A robot cell of 54 kg stands on slim posts and would tip too easily by itself. Three of these parts, each under one pair of posts, give it a wider stance.

- The posts are 30 mm wide aluminium profiles, with centres 315 mm apart from front to back. Each has an M8 thread in its lower end.
- The weight lies about midway between the posts. The cell must resist 80 N at 1.5 m height, forwards and backwards.
- Levelling feet with M8 x 25 threads stand below. One foot may carry 265 N on an uneven floor.
- The cell has to pass a door 800 mm wide, with these parts across the opening.
- The floor is dry and gets swept.
- Assembly is with hex keys.
- Yearly need: 150.

To resist 80 N at 1.5 m, the feet must stand at least 80 x 1.5 / 530 = 0.226 m from the middle. The posts stand only 0.158 m from it, so the rail has to reach out past them.

I make it 665 mm long, with feet 20 mm from each end. They are then 625 mm apart, the cell bears about 110 N, and it still passes the door.

A 30 x 30 mm slotted profile in aluminium 6063-T6 matches the posts and needs only sawing and drilling. With 265 N on a foot 155 mm outside its post, bending is 41 Nm. For a section of about 38,000 mm⁴ that is 16 MPa.

The M8 screws' heads sit in the upper slot, and a hex key reaches them from below through 6.5 mm holes. The feet screw into sliding blocks in the lower slot, with 8.5 mm holes to clear their threads.

CAD program (CadQuery, mm):

```python
"""Foot rail."""

import cadquery as cq

PROFILE, SLOT, LIP, CORE = 30, 8.2, 2.2, 6.8
FRONT_Y = 30
REAR_Y = 345
OUTRIGGER = 175
FOOT_INSET = 20
KEY_HOLE = 6.5
FOOT_HOLE = 8.5


def profile_section(length):
    """Slot 8 profile, 30 x 30; its core lies at the origin."""
    h = PROFILE / 2
    right = [(SLOT / 2, h), (SLOT / 2, h - LIP), (8.25, h - LIP), (8.25, h - 4.7), (3.95, h - 9)]
    slot = cq.Workplane("XY").polyline([(-x, y) for x, y in right] + right[::-1]).close().extrude(length)
    body = cq.Workplane("XY").rect(PROFILE, PROFILE).extrude(length).edges("|Z").fillet(2)
    for angle in (0, 90, 180, 270):
        body = body.cut(slot.rotate((0, 0, 0), (0, 0, 1), angle))
    return body.cut(cq.Workplane("XY").circle(CORE / 2).extrude(length))


FOOT_RAIL_L = REAR_Y - FRONT_Y + 2 * OUTRIGGER
FOOT_RAIL_HOLES = [(FOOT_INSET, FOOT_HOLE), (OUTRIGGER, KEY_HOLE), (FOOT_RAIL_L - OUTRIGGER, KEY_HOLE), (FOOT_RAIL_L - FOOT_INSET, FOOT_HOLE)]

part = profile_section(FOOT_RAIL_L)
for z, size in FOOT_RAIL_HOLES:
    part = part.cut(cq.Workplane("XZ").center(0, z).circle(size / 2).extrude(PROFILE, both=True))

result = part
```
